A 2.1 kg robot walks on flat indoor floors and at times stands on the edge of one foot, so it needs a light, stiff sole under each ankle, 100 a year. Take as datum the point on the sole's top face below the ankle's crossed axes: a flat metal bracket 2 mm thick rests on that face, with M3 screws 2 mm outward of the datum, one 9.95 mm ahead and the others 16.05 and 42.05 mm behind, and its flat part ends 19 mm ahead. The floor is 10 mm below the face, including a 1 mm rubber pad to be glued on, the other foot's datum is 60 mm inward, and the sole should reach at least 50 mm ahead and behind and 25 mm to each side.

With 9 mm of height left above the pad, the free choices are the outline and what lies inside. I make it 112 x 60 mm, its middle 1 mm ahead and 2 mm outward of the ankle. It then reaches 57 mm ahead, 55 behind, 32 outward and 28 inward, and the two soles stay 4 mm apart.

A solid block would be 60 cm³. Six closed cells between 1.5 mm skins halve that, and sintered PA12 can be made this way in one piece. Each cell has two 5 mm holes in the lower skin to let the powder out. The pad covers them, and the skin backs it everywhere else.

With the whole weight on the toe, 21 N acts 38 mm beyond the bracket and gives 0.8 N m, only about 1.3 MPa in the skins. A 9 mm rib down the middle gives the three threaded inserts 2.5 mm of nylon on either side.

The model, in CadQuery:

```python
"""Sole. Hollow between two skins; the lower one backs the pad everywhere but at the powder holes. The origin is the middle of its top."""

import cadquery as cq

SHEET = 1.5
WALL = 1.5
INSERT_D = 4.0
PLAY = 0.3
SERVO_HALF = 16.0
HORN_FACE = 20.5
ROLL_SERVO_X = 2 * SERVO_HALF + PLAY  # behind the pitch axis
CAP_FRONT = 18.5
FORK_FRONT, FORK_REAR = -(CAP_FRONT + SHEET + 0.7), ROLL_SERVO_X + HORN_FACE
FORK_MID = (FORK_FRONT + FORK_REAR) / 2
SOLE_LENGTH, SOLE_WIDTH, SOLE_THICK, SOLE_CORNER, SOLE_EDGE = 112.0, 60.0, 9.0, 5.0, 0.6
SOLE_X = -1.0
SOLE_RIM, SOLE_RIB, CELL_CORNER, POWDER_HOLE = 2.0, 9.0, 2.0, 5.0
CELL_LENGTH, CELL_WIDTH = (SOLE_LENGTH - 4 * SOLE_RIM) / 3, (SOLE_WIDTH - SOLE_RIB) / 2 - SOLE_RIM
CELLS = [(i * (CELL_LENGTH + SOLE_RIM), j * (CELL_WIDTH + SOLE_RIB) / 2) for i in (-1, 0, 1) for j in (-1, 1)]
FOOT_SCREWS = (-26.0, 0.0, 26.0)
SOLE_HOLES = [(FORK_MID + x - SOLE_X, 0) for x in FOOT_SCREWS]


def at_z(z):
    return cq.Workplane("XY", origin=(0, 0, z))


cells = (
    at_z(-WALL)
    .pushPoints(CELLS)
    .rect(CELL_LENGTH, CELL_WIDTH)
    .extrude(2 * WALL - SOLE_THICK)
    .edges("|Z")
    .fillet(CELL_CORNER)
)

# the powder runs out here
powder_holes = (
    at_z(-SOLE_THICK)
    .pushPoints([(x + i * CELL_LENGTH / 4, y) for x, y in CELLS for i in (-1, 1)])
    .circle(POWDER_HOLE / 2)
    .extrude(WALL)
)

sole = (
    cq.Workplane("XY")
    .rect(SOLE_LENGTH, SOLE_WIDTH)
    .extrude(-SOLE_THICK)
    .edges("|Z")
    .fillet(SOLE_CORNER)
    .faces(">Z")
    .edges()
    .chamfer(SOLE_EDGE)
    .cut(cells)
    .cut(powder_holes)
    .pushPoints(SOLE_HOLES)
    .hole(INSERT_D, SOLE_THICK - WALL)
)

result = sole
```
